Two 5.1 kg battery packs ride in each boat and are lifted out by hand every day, so 200 trays a year must hold them in waves and while the boat is carried on a slant, with some bilge water about. A pack measures 260 by 100 by 120 mm and has a recess 11.75 mm deep across the middle 157 mm of its underside; two 25 mm webbing straps pass through that recess, 62 mm either side of the pack's middle, and close over the top. The floor has M4 threads at ±30 mm along and ±15 mm across from the same middle, in a bay 303 mm long and 145 wide.

On a steep slant the pack leans on the tray with at most its own weight, 50 N. Folded 2 mm sheet is plenty, and 5052 bends without cracking and resists bilge water. Laser and press brake need no special tool.

The inside is 265 by 105 mm, so the pack has 5 mm of play and drops in without aim. The straps then clamp it down. Four flanges, 32 mm high, stop it sliding; they end 2 mm short of the corners, which keeps the bends apart and lets water out. Outside, the tray is 269 by 109 mm.

Each long flange has two slots of 31 by 4 mm, 13 mm up, level with the pack's recess. So the straps run under the pack, outside the screw heads, and hold pack and tray together. They turn up round the slots' upper edges, which would fray them in waves if left sharp from the laser, and hands pass the flanges every day: so the slots' edges and the flanges' tops are rounded by 0.5 mm on both faces of the sheet. All other cut edges are broken by as much before the tray is anodised. Four 4.5 mm holes in the bottom meet the floor's threads.

CAD program (CadQuery, mm):

```python
"""Battery tray."""

import cadquery as cq

SIDES = (-1, 1)  # either side of the middle, along the tray
SHEET_T, BEND_R = 2, 2
BATTERY_SIZE = (260, 100, 120)
TRAY_PLAY, TRAY_H, STRAP_X, STRAP_W, STRAP_Z = 5, 32, 62, 25, 13
STRAP_SLOT = (STRAP_W + 6, 4)
TRAY_CORNER = 2  # the flanges stop this far short of the corners
EDGE_R = 0.5  # spares straps and hands; all other cut edges are broken by as much before anodising
TRAY_HOLES = [(x, y) for x in (-30, 30) for y in (-15, 15)]


def flange(height, reach, span):
    """An upright flange on a sheet that lies on z = 0 and ends at x = reach, where its bend begins."""
    out = BEND_R + SHEET_T
    return (
        cq.Workplane("XZ", origin=(reach, 0, 0))
        .moveTo(0, 0)
        .radiusArc((out, out), -out)
        .lineTo(out, height)
        .lineTo(BEND_R, height)
        .lineTo(BEND_R, out)
        .radiusArc((0, SHEET_T), BEND_R)
        .close()
        .extrude(span / 2, both=True)
    )


size = BATTERY_SIZE

length, width = (side + TRAY_PLAY - 2 * BEND_R for side in size[:2])
tray = cq.Workplane("XY").box(length, width, SHEET_T, centered=(True, True, False))
for turn, reach, span in ((0, length, width), (90, width, length), (180, length, width), (270, width, length)):
    lip = flange(TRAY_H, reach / 2, span - 2 * TRAY_CORNER)
    tray = tray.union(lip.rotate((0, 0, 0), (0, 0, 1), turn))

strap_slots = (
    cq.Workplane("XZ")
    .pushPoints([(side * STRAP_X, STRAP_Z) for side in SIDES])
    .slot2D(*STRAP_SLOT)
    .extrude(width, both=True)
)
tray_holes = cq.Workplane("XY").pushPoints(TRAY_HOLES).circle(4.5 / 2).extrude(SHEET_T)
tray = tray.cut(strap_slots).cut(tray_holes)

slot_edges = tray.faces("|Y").edges(
    cq.selectors.BoxSelector(
        (-length, -width, STRAP_Z - STRAP_SLOT[1]),
        (length, width, STRAP_Z + STRAP_SLOT[1]),
    )
)
tray = slot_edges.add(tray.edges(">Z")).fillet(EDGE_R)  # and the flanges' tops

result = tray
```
